- Guides seven loose sliders up, over and down again: the tallest wire of a toddler's bead maze.
- Datum: floor, on the toy's centre line, x in the wire's plane.
- A clamp board fills z = 12.5 to 24.5. The wire leaves it upwards through 8 mm notches in its edge at (±56, 0). Under the board, clearance for the wire runs 24 mm from each notch, at 107° from the outward direction.
- M5 screws at (60.8, 38.2) and (−60.8, −38.2) pull a base board up towards the clamp board. Its top lies at z = 12, with grooves 6 mm wide and 4 mm deep that follow the wire's feet.
- Another wire crosses below at the centre, axis at z = 284. Leaf sliders reaching 48 mm must swing over it.
- Sliders go on over the finished ends. The longest has a 13 mm bore, 32 mm long.
- Top at most 365 mm; mass at most 150 g.
- Must not break or come out under 90 N any way at the top, or 134 N downward.
- Mouthed and wiped. 100,000 a year.

Hard-drawn C45 wire, 4.5 mm thick, is bent from coil in one cycle and then powder coated. It weighs about 130 g. A 6 mm wire would weigh over 230.

The track is flat and made of tangent arcs. The tightest, 34 mm, takes 8.8 mm of the longest slider's 13 mm bore. The top lies at 330 mm, 46 mm above the crossing wire, so only a leaf's tip touches that wire.

Each foot turns in under the clamp board on a 24 mm radius, then hooks 105° round the screw, lying flat, with a 9 mm straight toe. The hook can't roll when the wire is pulled sideways. At 24 mm the longest slider still passes, needing 11.5 mm of its bore; at 20 mm it would need about 13.9. The ends are chamfered 0.5 mm.

The weak spot is a side pull. 90 N gives 45 × 320 / 8.95 = 1,600 MPa, above the yield of about 950, so the wire bends for good.

The part in FreeCAD (millimetres):

```python
"""Dark crown wire."""

import math

import FreeCAD as App
import Part
from FreeCAD import Vector

BOARD_T = 12
NIP = 0.5  # the feet stand this proud of the base board, so that the screws' whole force goes through them
CLAMP_Z = BOARD_T + NIP
WIRE_D, WIRE_CHAMFER = 4.5, 0.5
CROWN_LEG = 56
DARK_KNEE, DARK_BENDS = 46, [(-84, 51), (129, 37), (-90, 34), (147, 40), (-82, 38)]
FOOT_R = 24  # of heel and hook, wide enough to thread the sliders onto the finished wire
HEEL_TURN = 107
HOOK, TOE_L = 105, 9
FOOT_Z = CLAMP_Z - WIRE_D / 2


def end_point(edge):
    """The point where an edge ends."""
    return edge.valueAt(edge.LastParameter)


def arc_on(edge, end):
    """The arc that carries on smoothly from an edge to a point."""
    start = end_point(edge)
    chord = end - start
    # the arc's midpoint lies on the bisector of tangent and chord
    bisector = edge.tangentAt(edge.LastParameter) + chord * (1 / chord.Length)
    middle = start + bisector * (chord.Length**2 / (2 * bisector.dot(chord)))
    return Part.Arc(start, middle, end).toShape()


def whole(half):
    """A wire's straights and arcs in order: the half, the arc across the middle, and the half back."""
    end = end_point(half[-1])
    middle = arc_on(half[-1], Vector(-end.x, -end.y, end.z))
    back = [edge.rotated(Vector(0, 0, 0), Vector(0, 0, 1), 180) for edge in reversed(half)]
    return [*half, middle, *back]


def crown_path(foot, curl, knee, bends):
    """Centre line of a crown in the xz plane: toe, hook, heel, leg and bends."""
    c, s = math.cos(math.radians(curl)), math.sin(math.radians(curl))
    tip = Vector(FOOT_R * (1 + s), FOOT_R * (c - 1), 0)
    toe_end = tip + Vector(c, -s, 0) * TOE_L
    toe = Part.LineSegment(foot.multVec(toe_end), foot.multVec(tip)).toShape()
    hook = arc_on(toe, foot.multVec(Vector(FOOT_R, 0, 0)))
    heel = arc_on(hook, foot.multVec(Vector(0, 0, FOOT_R)))
    leg = Part.LineSegment(end_point(heel), Vector(CROWN_LEG, 0, knee)).toShape()
    half = [toe, hook, heel, leg]
    way = 90
    for angle, radius in bends:
        chord = 2 * radius * math.sin(math.radians(abs(angle) / 2))
        slope = math.radians(way + angle / 2)
        step = Vector(chord * math.cos(slope), 0, chord * math.sin(slope))
        half.append(arc_on(half[-1], end_point(half[-1]) + step))
        way += angle
    return whole(half)


DARK_FOOT = App.Placement(
    Vector(CROWN_LEG, 0, FOOT_Z),
    App.Rotation(Vector(0, 0, 1), HEEL_TURN),
)
DARK_PATH = crown_path(DARK_FOOT, HOOK, DARK_KNEE, DARK_BENDS)
path = DARK_PATH

toe = path[0]
profile = Part.Circle(
    toe.valueAt(toe.FirstParameter), toe.tangentAt(toe.FirstParameter), WIRE_D / 2
).toShape()
wire = Part.Wire(path).makePipeShell([Part.Wire([profile])], True, False, 1)
rims = [edge for face in wire.Faces if isinstance(face.Surface, Part.Plane) for edge in face.Edges]

result = wire.makeChamfer(WIRE_CHAMFER, rims)
Part.show(result)
```
